A mobile robot's 11 kg battery, 160 mm wide, 240 mm long and 132 mm high with square lower edges, needs a bed in which it slides out lengthwise for service. Taking the middle of the pack's underside as datum, two flat steel supports begin 135 mm before and behind it, with nothing under the bed between them, and their upright sides stand 174 mm apart. Each support has two M5 threads at x ±12, y ±143, which also hold an end stop whose foot lies on the bed and reaches out to y ±150. It works indoors, rides in vans with knocks of 2 g, and 150 are needed a year.

The pack must be carried over a 270 mm gap and guided as it slides. One channel does both, laser-cut and bent from 1.9 mm galvanised sheet, which needs no tool of its own.

It is 300 mm long, so it rests 15 mm on each support and lies under the whole foot of each end stop. Inside it is 164 mm wide. With 2 mm bends that leaves a flat floor of 160 mm, just the pack's width, so a centred pack lies flat. It has 2 mm of play to each side, and when pushed aside its square edge climbs the radius: 0.3 mm after 1 mm, and 2 mm at the lip, a tilt of 0.7° at most.

The lips stand 22 mm high. They steer the pack, and they stiffen the floor: 108 N on the middle 240 mm of the gap gives 4 N m, about 8 MPa, and a knock of 2 g on top of the weight trebles it to about 23 MPa, which is little for mild steel. 

Four 5.5 mm holes let the end stops' screws pass through, so the tray needs no screws of its own.

The part in CadQuery (millimetres):

```python
"""Battery tray. A channel from support to support, in which the battery slides. Its origin is the middle of the tray's underside, 1.9 below the pack's."""

import cadquery as cq

SHEET = 1.9
SHEET_BEND = 2
CLEAR = {3: 3.4, 4: 4.5, 5: 5.5, 6: 6.6, 8: 9}  # clearance holes
BATTERY = (160, 240, 132)
PAD_SQUEEZED = 4
STRAP_FACE = BATTERY[1] / 2 + PAD_SQUEEZED  # from the battery's middle
STRAP_FOOT = 26
STRAP_X = 12
STRAP_Y = 143

half = BATTERY[0] / 2 + SHEET_BEND + SHEET / 2
length = 2 * (STRAP_FACE + STRAP_FOOT)

inside = (
    cq.Workplane("XY", origin=(0, 0, SHEET))
    .box(2 * half - SHEET, length, 22 - SHEET, centered=(True, True, False))
    .edges("|Y and <Z")
    .fillet(SHEET_BEND)
)
tray = (
    cq.Workplane("XY")
    .box(2 * half + SHEET, length, 22, centered=(True, True, False))
    .edges("|Y and <Z")
    .fillet(SHEET_BEND + SHEET)
    .cut(inside)
    .faces("<Z")
    .workplane(origin=(0, 0, 0))
    .rarray(2 * STRAP_X, 2 * STRAP_Y, 2, 2)
    .hole(CLEAR[5])
)

result = tray
```
